The rubber seal under a vacuum lid lasts only to about 200 °C, yet a reaction lid at up to 500 °C hangs just below that lid, so four identical heat shields are stacked between the two; at 40 machines a year that makes 160. The reaction lid is 286 mm across, with a central hub of 32 mm that rises 12 mm above it, and three posts 8 mm across at a radius of 62.5 mm, 120° apart and each with an M4 screw through it, hold the first shield 9 mm above the lid and the others 6 mm apart. Parts round the stack leave a clear width of 293 mm and a height of 38 mm above the lid, the shields ride up and down on the lift with it, and the space holds thin nitrogen without paint, zinc or grease.

Four separate sheets do what one thick plate can't: each has to be heated by the one below before it radiates further. With equal surfaces, four sheets cut the radiated heat to 1/(4 + 1), a fifth.

Each is a flat disc of 286 mm, so it covers the whole lid and still clears the parts round it by 3.5 mm. The 34 mm hole passes the hub with 1 mm to spare all round, and three 4.5 mm holes clear the M4 screws.

A thickness of 1 mm keeps a shield to 0.5 kg, which matters on a lift. The rim reaches 80 mm beyond the posts, but it sags only about 0.1 mm under its own weight, against gaps of 6.

The sheet is 316L, bare and passivated, as paint and zinc are ruled out. Laser cutting makes the whole outline without a tool, which suits 160 a year.

The part in OpenSCAD (millimetres):

```openscad
// Reflector.

$fn = 96;

M4_CLEAR = 4.5;  // clearance hole
REACTOR_D = 286;
ISLAND_R = 62.5;
HUB_D = 32;
REFLECTOR_T = 1;

eps = 0.01;

module bolt_circle(d, count, start = 0) {
    for (k = [0 : count - 1])
        rotate([0, 0, start + 360 * k / count])
            translate([d / 2, 0, 0])
                children();
}

module bore(d, low, high) {
    translate([0, 0, low - eps])
        cylinder(d = d, h = high - low + 2 * eps);
}

difference() {
    cylinder(d = REACTOR_D, h = REFLECTOR_T, $fn = 360);
    bore(HUB_D + 2, 0, REFLECTOR_T);
    bolt_circle(2 * ISLAND_R, 3, 60)
        bore(M4_CLEAR, 0, REFLECTOR_T);
}
```
